- Oil connection and valve housing of a 206 bar accumulator. Heights are from its lower face.
- Below: G1/2 male stud, 14 mm deep, with a 28 mm washer face. The fitter must hold the port while tightening.
- An M30x1.5 nut, 8 mm high, sits from 24.5 to 32.5 and is fitted from below.
- A 29.4 × 3.1 O-ring seals in a 35 mm bore between 44 and 48.5; it needs a 30 mm shank.
- A split ring, bored 30.3, carries the port at 53 with 19.8 kN. Its recess above is 34.8 wide and ends at 57.5 with its cushion.
- A poppet with a 6.44 mm rod and a 24 mm head, coned at 45 degrees down to 20, shuts with its underside at 55.5 and lifts 4.
- Its 9 mm spring stands at 44.5. A locknut 9.2 mm across corners stops it at 32.
- Oil: 25 l/min.
- 4,000 a year.

Nearly every face is round and on one axis, so I turn it from C45 bar, with guide and valve seat in one chucking. Holes and flats are milled, and it is blackened.

A web from 32 to 44.5 carries the poppet's 6.5 mm guide, the spring and the locknut's stop. Six 4.5 mm holes on a 14 mm circle pass outside spring and nut: 95 mm², or 4.4 m/s at full flow. Above the web, a 20 mm chamber ends in a 2 mm chamfer as the seat.

The head is 34.5 mm across and 4.5 thick. In shear round the shank, 19.8 kN gives about 47 MPa.

The lower end is 28.3 mm, enough for the washer and small enough for the nut to pass. Spanner flats, 24 mm across, start at 13, well clear of the washer face. They leave 1.5 mm of wall over the last 2 mm of the oil thread, the thinnest place in the outer wall. A groove ends the outer thread, and a 20 degree lead-in helps the O-ring on.

CAD program (FreeCAD, mm):

```python
"""Port body."""

import math

import FreeCAD as App
import Part
from FreeCAD import Vector

EDGE = 0.3
OIL_D = 20.955
SHANK_D = 30
LEAD_IN, LEAD_ANGLE = 1.5, 20  # for the O-ring
LEAD_STEP = LEAD_IN * math.tan(math.radians(LEAD_ANGLE))
RING_SEAT = 11.5
PORT_NUT_H = 8
SPACER_H = 4.5
RING_H = 7
LEDGE_Z = 4.5
CUSHION_H = 2
PORT_D, PORT_L, OIL_SEAT_D = 28.3, 24.5, 28  # holds the whole G1/2 seat, and still passes through the port nut
PORT_AF, PORT_FLAT_Z = 24, 13  # spanner flats, well clear of the seat
SHELL_AT = PORT_L + PORT_NUT_H + SPACER_H
SHANK_LEAD, RELIEF_D, RELIEF_Z, LAND_Z, HEAD_D = 1, 27.7, 34, 37.5, 34.5
HEAD_Z = SHELL_AT + RING_SEAT + LEDGE_Z
PORT_TOP = SHELL_AT + RING_SEAT + RING_H + CUSHION_H
OIL_L, OIL_BORE, WEB_Z, WEB_TOP, GUIDE_D, CHAMBER_D, SEAT = 15, 19.15, 32, 44.5, 6.5, 20, 2
WEB_HOLES, WEB_HOLE_D, WEB_CIRCLE = 6, 4.5, 14


def profile(*corners):
    """A half section through (radius, z) corners."""
    points = [Vector(r, 0, z) for r, z in corners]
    return Part.Face(Part.makePolygon(points + points[:1]))


def flats(across, z0, z1):
    return [
        Part.makeBox(across, across, z1 - z0, Vector(x, -across / 2, z0))
        for x in (across / 2, -1.5 * across)
    ]


half = profile(
    # bores, from the oil port up
    (OIL_D / 2, 0),
    (OIL_D / 2, OIL_L),
    (OIL_BORE / 2, OIL_L),
    (OIL_BORE / 2, WEB_Z),
    (GUIDE_D / 2, WEB_Z),
    (GUIDE_D / 2, WEB_TOP),
    (CHAMBER_D / 2, WEB_TOP),
    (CHAMBER_D / 2, PORT_TOP - SEAT),
    (CHAMBER_D / 2 + SEAT, PORT_TOP),
    # outside, from the head down
    (HEAD_D / 2 - EDGE, PORT_TOP),
    (HEAD_D / 2, PORT_TOP - EDGE),
    (HEAD_D / 2, HEAD_Z + EDGE),
    (HEAD_D / 2 - EDGE, HEAD_Z),
    (SHANK_D / 2, HEAD_Z),
    (SHANK_D / 2, LAND_Z + LEAD_IN),
    (SHANK_D / 2 - LEAD_STEP, LAND_Z),
    (RELIEF_D / 2, LAND_Z),
    (RELIEF_D / 2, RELIEF_Z),
    (SHANK_D / 2, RELIEF_Z),
    (SHANK_D / 2, PORT_L + SHANK_LEAD),
    (PORT_D / 2, PORT_L),
    (PORT_D / 2, (PORT_D - OIL_SEAT_D) / 2),
    (OIL_SEAT_D / 2, 0),
)
port = half.revolve(Vector(0, 0, 0), Vector(0, 0, 1), 360)

web_holes = []
for i in range(WEB_HOLES):
    angle = 2 * math.pi * i / WEB_HOLES
    at = Vector(WEB_CIRCLE / 2 * math.cos(angle), WEB_CIRCLE / 2 * math.sin(angle), WEB_Z)
    web_holes.append(Part.makeCylinder(WEB_HOLE_D / 2, WEB_TOP - WEB_Z, at))

result = port.cut(web_holes + flats(PORT_AF, PORT_FLAT_Z, PORT_L))
Part.show(result)
```
